A robot's gripper carries a small camera that looks forward over the magazine it picks. I need the piece between camera and gripper; 150 a year.

Datum: y = 0 at the arm's tool face, y forwards, x = 0 in the middle, z = 0 at the top of two posts. The posts are 30 wide and 10 deep, at y = 36 and 82. Through each, two M4 screws come up from below at x = ±9 and stand 6 mm proud.

The camera is a 32 mm square case from y = 25 to 80, with lens and ring light reaching 119; 0.3 kg together. The ring light is 76 across, starts at y = 90 and hangs 22 mm below the case. Its underside has M3 threads, 6.5 deep, at y = 50 and 66. Its aim must not shift when the arm stops hard.

A 4 mm lead arrives from the side at y = -26.5 and runs forward along the middle to the camera's back, 15 mm above the datum. Give it something to be tied to. Every gram counts against the arm's payload.

The four post screws come from below and end 6 mm up, so the rail itself must be their nut. That sets its thickness: 7 mm, with M4 threads right through. In 6061-T6 it weighs under 70 g, and on two posts 46 mm apart it is far stiffer than 0.3 kg of camera needs.

It is milled from 30 mm flat bar, which matches the posts' width. The camera stands on top and is held from underneath by M3 screws in 3.4 holes at y = 50 and 66. Both lie between the posts, where a key can reach them. An M3 x 12 then has 5 mm of thread in the camera.

The front ends at y = 88, just past the front post and 2 mm short of the ring light, which hangs down in front of it. The back runs on to y = -38, under the lead, and a slot 28 x 12 there takes a cable tie. The rear corners are rounded to R10. One more 3.4 hole lies at y = 10.

The model, in build123d:

```python
"""Camera rail."""

from build123d import *

CAMERA_POST = (30, 10, 35)
CAMERA_POST_YS = (36, 82)
CAMERA_POST_HOLES = 18
CAMERA_RAIL, CAMERA_RAIL_T, CAMERA_RAIL_SLOT = (-38, 88), 7, (-17, 28, 12)
CAMERA_SCREW_YS = (50, 66)
CLEAR = {2: 2.4, 2.5: 2.9, 3: 3.4, 4: 4.5, 5: 5.5, 6: 6.6, 8: 9}
DOWN = (Align.CENTER, Align.CENTER, Align.MAX)
CUT = Mode.SUBTRACT
SIGNS = (-1, 1)


def holes(face, points, d, depth, counterbore=None, countersunk=False):
    """Holes into a face whose z points out of the metal; counterbore: its diameter and depth; countersunk: the screw's size."""
    with Locations(*[face * Pos(*p) for p in points]):
        Cylinder(d / 2, depth, align=DOWN, mode=CUT)
        if counterbore:
            Cylinder(counterbore[0] / 2, counterbore[1], align=DOWN, mode=CUT)
        if countersunk:
            Cone(d / 2, 1.12 * countersunk, 1.12 * countersunk - d / 2, align=DOWN, mode=CUT)


def top(z):
    return Pos(0, 0, z)


def camera_post_points():
    return [(s * CAMERA_POST_HOLES / 2, y) for y in CAMERA_POST_YS for s in SIGNS]


with BuildPart() as part:
    with BuildSketch() as outline:
        with Locations((0, sum(CAMERA_RAIL) / 2)):
            Rectangle(CAMERA_POST[0], CAMERA_RAIL[1] - CAMERA_RAIL[0])
        fillet(outline.vertices().group_by(Axis.Y)[0], 10)
        with Locations((0, CAMERA_RAIL_SLOT[0])):
            SlotOverall(*CAMERA_RAIL_SLOT[1:], rotation=90, mode=CUT)
    extrude(amount=CAMERA_RAIL_T)
    holes(top(CAMERA_RAIL_T), camera_post_points(), 4, CAMERA_RAIL_T)
    holes(top(CAMERA_RAIL_T), [(0, y) for y in CAMERA_SCREW_YS] + [(0, 10)], CLEAR[3], CAMERA_RAIL_T)

result = part.part
```
